An outdoor instrument is sold with both its cable entries closed. On site the fitter opens one or both and puts cable glands there. Some entries stay closed for the instrument's whole life.

- Entry: M20 x 1.5 internal thread, 15 mm deep, in a flat aluminium face 33 mm across.
- Seal: flat PTFE ring, 26 mm outside, 20.2 mm inside, 1.5 mm thick, lying on that face (the datum).
- The closure may stand out at most 14 mm from the face.
- IP65, rain and sun, -20 to 60 °C; no pressure inside.
- Undone with an ordinary spanner, even after years.
- Two per instrument, 6,000 a year.

A closure that may stay outdoors for good and must still come undone calls for steel that doesn't rust. I turn it from 24 mm hexagon bar in 304, which leaves the spanner flats as they come. Even this steel can seize in an aluminium thread once damp gets in, so the plug's thread is coated with anti-seize grease before it goes in.

The head is 5.5 mm high, so with the seal under it the plug stands out 7 mm, half of what is allowed. With the ring centred, the head covers almost 2 mm of its width even at the middle of a flat, and this makes an unbroken seal. But the ring lies round the relief, not the thread, and can hang 1.25 mm off centre, which leaves only 0.65 mm at a flat. So it is centred as the plug is tightened: it must show about 1 mm past the middle of every flat.

The shank is 12 mm long and ends about 10.5 mm deep, short of the thread's 15 mm, so the head always lands on the seal first. A relief of 3 mm under the head, 17.7 mm across, gives the threading tool its run-out. The seal slips over the thread. A 1 mm chamfer starts the plug by hand.

The model, in FreeCAD:

```python
"""Entry plug. z = 0 is the underside of the head, which lies on the seal, 1.5 mm out from the entry's face; z points outward."""

import math
import FreeCAD as App
import Part
from FreeCAD import Vector

ENTRY_M = 20
UNDERCUT, RELIEF = 2.3, 3  # run-out groove behind a thread of pitch 1.5
PLUG_AF = 24
PLUG_H = 5.5
PLUG_L = 12


def section(*points):
    """Half section through (diameter, z) points, to revolve about z."""
    half = [Vector(0, d / 2, z) for d, z in points]
    return Part.Face(Part.makePolygon(half + half[:1]))


def hexagon(af, z):
    r = af / 2 / math.cos(math.radians(30))
    angles = [math.radians(60 * i) for i in range(6)]
    flats = [Vector(r * math.cos(a), r * math.sin(a), z) for a in angles]
    return Part.Face(Part.makePolygon(flats + flats[:1]))


corners, root = PLUG_AF / math.cos(math.radians(30)), ENTRY_M - UNDERCUT
# Both head chamfers run on past the corners, where the hexagon trims them
overrun = (corners - PLUG_AF + 0.2) / 2
plug = section((0, -PLUG_L), (ENTRY_M - 2, -PLUG_L), (ENTRY_M, 1 - PLUG_L), (ENTRY_M, -RELIEF), (root, -RELIEF), (root, 0),
               (corners - 1, 0), (corners + 1, 0.6), (corners + overrun, PLUG_H - 1.65), (PLUG_AF - 0.2, PLUG_H),
               (0, PLUG_H)).revolve(Vector(0, 0, 0), Vector(0, 0, 1), 360)
plug = plug.common(hexagon(PLUG_AF, -PLUG_L).extrude(Vector(0, 0, PLUG_L + PLUG_H)))

result = plug
Part.show(result)
```
